Wanted: a carrier that holds both bearings of an overhung crankshaft in an aluminium housing, which may run 60 °C above assembly temperature. Datum is the housing's face; plus goes into the housing.
- Housing: bore 41, 30 deep. Four M5 threads at radius 28.5, at 40°, 193°, 255° and 320° from the line to the motor.
- Bearing 4202, 35 x 14: from -3 to 11, held both ways, 3.5 kN.
- Bearing 6202, 35 x 11: from 18 to 29, free to slide, 1.8 kN the other way.
- Shaft collar Ø20 below the first bearing.
- The crank gear turns round and under the carrier: rim bore 73 from -5 to -2, web at -5.

The net side load on the housing is 1.7 kN, reversing at 420 cycles a minute. Screws go in from the gear's side, through four 12 mm holes in its web, which lie over them at one position of the crank. We need 400 a year.

Steel is chosen for the fits. In warm aluminium a 35 mm seat would open by 35 x 11.6e-6 x 60 = 0.024 mm against the bearing and lose a 0.020 press. C45 grows with the rings.

The carrier is a flanged sleeve, turned so that both seats and the flange face come from one holding and stay in line. A 1 mm lip and a circlip groove hold the 4202. The 6202's seat is 35.01, so that bearing can slide. The wall is 3 mm, and 2 mm at the groove.

The flange is 71 across and 4 thick, which leaves 1 mm to the gear's rim and web. Countersunk holes keep the screw heads out of the gear's way. The sleeve has 0.04 mm of play in the housing, so the flange carries the side load by friction: 1.7 / (4 x 0.12) = 3.5 kN per screw, within reach of an M5.

The part in CadQuery (millimetres):

```python
"""Bearing cartridge. Steel, so that the fits hold when warm; its flange carries the crank's load into the housing.

The housing's face, from which the brief measures, is at z = 28 here. +z goes into the housing, and +x points to the motor.
"""

import math
import cadquery as cq


def polar(radius, angle):
    return (radius * math.cos(math.radians(angle)), radius * math.sin(math.radians(angle)))


LEAD_IN = 0.5
CEILING = 28
ROOF = 57
CASE_HOLE_D = 5.5
CAP_SINK_D = 11.5
CRANK_BEARING, TAIL_BEARING = (15, 35, 14), (15, 35, 11)
BORE_CLIP = (37, 3.4)
BORE_GROOVE_W = 1.6
HOUSING_FIT = 0.02
CRANK_SEAT_D = CRANK_BEARING[1] - HOUSING_FIT
FLANGE_D, FLANGE_T, SLEEVE_D, SLEEVE_PLAY, CARTRIDGE_LIP_D, CARTRIDGE_LIP_T = 71, 4, 41, 0.04, 30, 1
CARTRIDGE_SCREW_R = 28.5
TAIL_PLAY = 0.01
CARTRIDGE_SCREW_ANGLES = (40, 193, 255, 320)  # from the motor's side, clear of the motor and of the big end
FLANGE_Z = CEILING - FLANGE_T
MAIN_Z = FLANGE_Z + CARTRIDGE_LIP_T
MAIN_TOP = MAIN_Z + CRANK_BEARING[2]


def flange_holes():
    """Screw places on the flange's underside, where the workplane's y runs along -y."""
    return [polar(CARTRIDGE_SCREW_R, -angle) for angle in CARTRIDGE_SCREW_ANGLES]


sleeve_d, tail_d = SLEEVE_D - SLEEVE_PLAY, TAIL_BEARING[1] + TAIL_PLAY

# N6 for the 4202, between a lip and a circlip; H6 for the floating 6202
profile = [
    (CARTRIDGE_LIP_D / 2, FLANGE_Z),
    (FLANGE_D / 2, FLANGE_Z),
    (FLANGE_D / 2, CEILING),
    (sleeve_d / 2, CEILING),
    (sleeve_d / 2, ROOF),
    (tail_d / 2, ROOF),
    (tail_d / 2, MAIN_TOP + BORE_GROOVE_W),
    (BORE_CLIP[0] / 2, MAIN_TOP + BORE_GROOVE_W),
    (BORE_CLIP[0] / 2, MAIN_TOP),
    (CRANK_SEAT_D / 2, MAIN_TOP),
    (CRANK_SEAT_D / 2, MAIN_Z),
    (CARTRIDGE_LIP_D / 2, MAIN_Z),
]

cartridge = (
    cq.Workplane("XZ")
    .polyline(profile)
    .close()
    .revolve(360, (0, 0, 0), (0, 1, 0))
    .faces(">Z")
    .edges("%CIRCLE")
    .chamfer(LEAD_IN)
    .faces("<Z")
    .workplane(origin=(0, 0, 0))
    .pushPoints(flange_holes())
    .cskHole(CASE_HOLE_D, CAP_SINK_D, 90, depth=FLANGE_T)
)

result = cartridge
```
